A gas-and-oil balancing cylinder swings on two fixed horizontal pins, and each pin carries a spherical roller bearing. Please design the part that keeps the bearing's inner ring from walking off the free end of its pin.

The inner ring is 35 mm in the bore and 28 mm wide, and its side face reaches out to 45.8 mm. Its other side stands against a collar. The pin's end lies 0.1 mm inside the ring's outer face and has a central M12 thread. Round the bearing there is a retaining ring with a clear opening of 64 mm, and the bearing's outer ring must stay free to tilt. The cylinder's pull of up to 46.5 kN acts across the pin, so little of it comes sideways. The arm works indoors, in three shifts. There are two pins on each robot, which makes 600 a year.

Only the inner ring may be touched, so this is a plain disc of 44 mm. It stays 0.9 mm inside the ring's edge all round and well inside the 64 mm opening, and the outer ring can tilt past it.

The pin ends 0.1 mm short of the ring. The disc therefore lands on the ring first and clamps it against the collar. With the edges of disc and ring broken by 0.5 mm, it still bears on a band 3.5 mm wide.

One M12 screw through a 13.5 mm hole holds it. Its 18 mm head presses well inside the 35 mm bore, so the disc has to carry the force outward in bending. I make it 5 mm thick in C45, and if it dishes by 0.1 mm, the pin's end supports it. It is turned and parted from bar, faced on its back and painted.

CAD program (FreeCAD, mm):

```python
"""Retaining plate."""

import FreeCAD as App
import Part
from FreeCAD import Vector

CLEARANCE = {3: 3.4, 4: 4.5, 5: 5.5, 6: 6.6, 8: 9, 10: 11, 12: 13.5, 16: 17.5, 20: 22, 24: 25}
d = 44
end = 5
edge = 0.5

plate = Part.makeCylinder(d / 2, end)
hole = Part.makeCylinder(CLEARANCE[12] / 2, end + 2, Vector(0, 0, -1))
shape = plate.cut(hole)

# Break the round edges of the rim and the hole on both faces
rims = [e for e in shape.Edges if isinstance(e.Curve, Part.Circle)]
result = shape.makeChamfer(edge, rims)
Part.show(result)
```
